Design the post for a two-storey instrument tower on an indoor robot, four posts to a storey. One design serves both storeys, so 40 are needed a year.

- It stands between flat plates 227 mm apart. The lowest plate is 2 mm metal, the others are 5 mm acrylic.
- Measured from the post's axis, each plate has M3 screw places at (±23, ±23) mm and 5 mm locating holes at (0, ±20) mm.
- At the shelf, posts above and below share the same screws and locating holes.
- All screws go in from above. Those at the foot must be reached with the post standing.
- Nuts at the upper end must neither turn nor fall while the screws go in.
- A grab at the robot's top gives each post 25 N sideways, so 2.8 N m at each end, and up to 300 N along it.
- The space between posts stays open, to show the electronics.

Both ends need screws spread wide, nuts held captive and room for a driver. That is a lot of shape for 40 pieces a year, so I print it in PA12 powder, where it costs no tooling.

The post is 54 mm square with 3 mm walls. Its four corners are notched 8 mm deep between the end flanges, so a screw can enter sideways and drop onto the 4 mm foot flange. The 3.6 mm holes line up from end to end, and a long driver reaches the foot through them.

Under the upper flange, pockets 5.8 mm across flats with a 1.5 mm floor hold the nuts. They open at the corners for loading.

At 46 mm pitch a diagonal end moment puts 43 N on the worst screw, and the pull along the post 75 N more. Two 4.6 mm pegs at each end locate the post. They are 1.8 mm high, so pegs from both sides fit within 5 mm acrylic. The hollow core is open at both ends to let the powder out.

The model, in CadQuery:

```python
"""Post."""

import math
import cadquery as cq

SIDES = (-1, 1)
LEAD = 0.5  # lead-in chamfer on the pegs' tips


def grid(x, y, centre=(0, 0)):
    """The corners of a rectangle x by y."""
    return [(centre[0] + i * x / 2, centre[1] + j * y / 2) for j in SIDES for i in SIDES]


POST_W, POST_H, POST_NOTCH, POST_FLANGE = 54, 227, 8, 4
POST_WALL = 3
TRAP_AF, TRAP_H, TRAP_FLOOR = 5.8, 4.3, 1.5  # pockets under the upper flange keep the nuts from turning and falling
PEG_D = 4.6
PEG_H = 1.8
PEG_Y = 20
PEG_BOSS = 10
POST_HOLES = grid(POST_W - POST_NOTCH, POST_W - POST_NOTCH)
PLATE_HOLE = 3.6

trap_z = POST_H - POST_FLANGE - TRAP_H
post = cq.Workplane("XY").rect(POST_W, POST_W).extrude(POST_H).edges("|Z").fillet(1)
notches = (
    cq.Workplane("XY", origin=(0, 0, POST_FLANGE))
    .pushPoints(grid(POST_W, POST_W))
    .rect(2 * POST_NOTCH, 2 * POST_NOTCH)
    .extrude(trap_z - TRAP_FLOOR - POST_FLANGE)
    .edges("|Z")
    .fillet(1)
)
core_l, core_w = POST_W - 2 * POST_WALL, POST_W - 2 * POST_NOTCH - 2 * POST_WALL
core = (
    cq.Workplane("XY")
    .rect(core_l, core_w)
    .extrude(POST_H)
    .union(cq.Workplane("XY").rect(core_w, core_l).extrude(POST_H))
    .edges("|Z")
    .fillet(2)
)
post = post.cut(notches).cut(core)

# nut traps, open at the corners
traps = cq.Workplane("XY", origin=(0, 0, trap_z)).polarArray(math.hypot(*POST_HOLES[0]), 45, 360, 4)
post = post.cut(traps.polygon(6, TRAP_AF / math.cos(math.pi / 6)).extrude(TRAP_H))
post = post.cut(traps.rect(POST_NOTCH, TRAP_AF, centered=(False, True)).extrude(TRAP_H))

# in line from end to end, so that a long 2 mm blade reaches the foot's screws
post = post.cut(cq.Workplane("XY").pushPoints(POST_HOLES).circle(PLATE_HOLE / 2).extrude(POST_H))

for z, way in ((0, -1), (POST_H, 1)):
    pegs = cq.Workplane("XY", origin=(0, 0, z)).pushPoints([(0, s * PEG_Y) for s in SIDES])
    post = post.union(pegs.rect(PEG_BOSS, PEG_BOSS).extrude(-way * POST_FLANGE))
    post = post.union(pegs.circle(PEG_D / 2).extrude(way * PEG_H))
post = post.edges("<Z or >Z").chamfer(LEAD)

result = post
```
